Design the hollow shaft that turns a robot's arm; a second shaft runs inside it. 100 a year, clean room.

Sizes in mm along the axis, from the lower end.
- Gear: bore 28, from 0 to 17, M4 set screw at 13.5.
- Lock nut: M30×1.5, 18 to 25.
- Main bearings: 30 × 55 × 13, at 25 to 38 and 67 to 80. The nut clamps their inner rings through a spacer. Both go on from below by hand.
- Arm: its underside is at 89, with a 30 bore and six M4 screws on a 46 circle.
- Room for a flange: from 81 to 89, within 61 across.
- Inner shaft: bearings 15 × 24 × 5 at the top (88 to 93) and bottom, the lower one sliding under a spring 1.6 high. Parts between them are 18 across.
- Load: 3 N m; the arm's 28 N, up to 100 off the axis.

All the parts below the arm must slide on from one end, so the diameters grow upward: 28 mm for the gear, M30 thread, 30 mm bearing seats, a 36 mm collar and a 60 mm flange. I turn it from 303 stainless steel, which needs no coating on its fits.

The two main seats and the two seats inside are ground true to each other, because any error between them tilts the arm or the inner shaft. The main seats have 0.01 mm of play for fitting by hand. Between them the shaft is relieved to 29.6 mm, so a bearing passes freely to its place.

The arm's weight makes 2.8 N m, or about 67 N on each bearing at 42 mm spacing. The bore is 21 mm, 1.5 mm clear of the inner parts. The thinnest wall, round the lower inner bearing, is 2 mm, apart from the chamfers at its mouth. A flat for the set screw keeps burrs off the gear's seat.

CAD program (CadQuery, mm):

```python
"""Shoulder shaft."""

import cadquery as cq

B6006 = (30, 55, 13)
B6802 = (15, 24, 5)
SLIP, LEAD_IN, SHAFT_FLAT = 0.04, 0.5, 0.5  # play of a pilot, its chamfer, depth of a set screw's flat
RING_PRESS = 0.006
RING_PLAY, JOURNAL_PLAY = 0.01, 0.01  # mean play of the rings that are pushed on by hand: outer (H7) and inner (g5)

ARM_Z = 456
HOUSING_TOP = 448
HOUSING_H = 56
HOUSING_Z = HOUSING_TOP - HOUSING_H
GEAR_W = 8
SHOULDER_GEAR_Z = 367
SHOULDER_SEAT = 28
HUB_L = 9
HUB_SET = 13.5
FLANGE_D, FLANGE_T, FLANGE_CIRCLE, PILOT_H, SHOULDER_BORE = 60, 7, 46, 4, 21
FLANGE_SCREWS, FLANGE_SCREW_M = 6, 4
REACH_WAVE_WORK = 1.6  # working height of the preload spring
SHOULDER_RELIEF = 27.7
WAIST = 0.4
WAIST_SLOPE = 1.5
SHOULDER_FLAT = (HUB_SET - 3, HUB_SET + 3)


def turned(*corners):
    """A solid about z through the corners (diameter, z), closed to the axis at both ends."""
    points = [(0, corners[0][1]), *[(d / 2, z) for d, z in corners], (0, corners[-1][1])]
    return cq.Workplane("XZ").polyline(points).close().revolve(360, (0, 0, 0), (0, 1, 0))


def land(d, z0, z1):
    """The corners of one diameter of a turned piece."""
    return (d, z0), (d, z1)


def journals(bearing, low, high):
    """The corners of two bearing seats, the lower one ending at low and the upper one at high, and of the waist between."""
    d, _, width = bearing
    return (d - JOURNAL_PLAY, low), *land(d - WAIST, low + WAIST_SLOPE, high - width - WAIST_SLOPE), *land(d - JOURNAL_PLAY, high - width, high)


d, hub, gear_seat = B6006[0], GEAR_W + HUB_L, SHOULDER_SEAT - SLIP
nut, shoulder, face = (z - SHOULDER_GEAR_Z for z in (HOUSING_Z, HOUSING_TOP - 1, ARM_Z))
top, pilot = face + PILOT_H, d - SLIP

shaft = turned(
    (gear_seat - 2 * LEAD_IN, 0), *land(gear_seat, LEAD_IN, hub),
    *land(d, hub + 1, nut - 1), *land(SHOULDER_RELIEF, nut - 1, nut + 2),  # M30x1.5 and its relief
    (d - JOURNAL_PLAY, nut + 2), *journals(B6006, nut + B6006[2], shoulder),
    *land(d + 6, shoulder, face - FLANGE_T), *land(FLANGE_D, face - FLANGE_T, face),
    *land(pilot, face, top - LEAD_IN), (pilot - 2 * LEAD_IN, top),
)

# the bore, with a ring's seat and its lead-in at each end
low_seat = B6802[1] + RING_PLAY  # this ring slides under the preload spring
low_depth = B6802[2] + REACH_WAVE_WORK
top_seat = B6802[1] - RING_PRESS
bore = turned(
    (low_seat + 2 * LEAD_IN, 0), *land(low_seat, LEAD_IN, low_depth),
    *land(SHOULDER_BORE, low_depth, top - B6802[2]),
    *land(top_seat, top - B6802[2], top - LEAD_IN), (top_seat + 2 * LEAD_IN, top),
)

# a set screw's flat on the +x side of the shaft
flat = cq.Workplane("XY", origin=(SHOULDER_SEAT / 2 - SHAFT_FLAT, 0, SHOULDER_FLAT[0])).box(
    SHAFT_FLAT + 1, SHOULDER_SEAT, SHOULDER_FLAT[1] - SHOULDER_FLAT[0], centered=(False, True, False)
)

# tapped holes through the flange
screw_holes = (
    cq.Workplane("XY", origin=(0, 0, face))
    .polarArray(FLANGE_CIRCLE / 2, 0, 360, FLANGE_SCREWS)
    .circle(FLANGE_SCREW_M / 2)
    .extrude(-FLANGE_T)
)

result = shaft.cut(bore).cut(flat).cut(screw_holes)
```
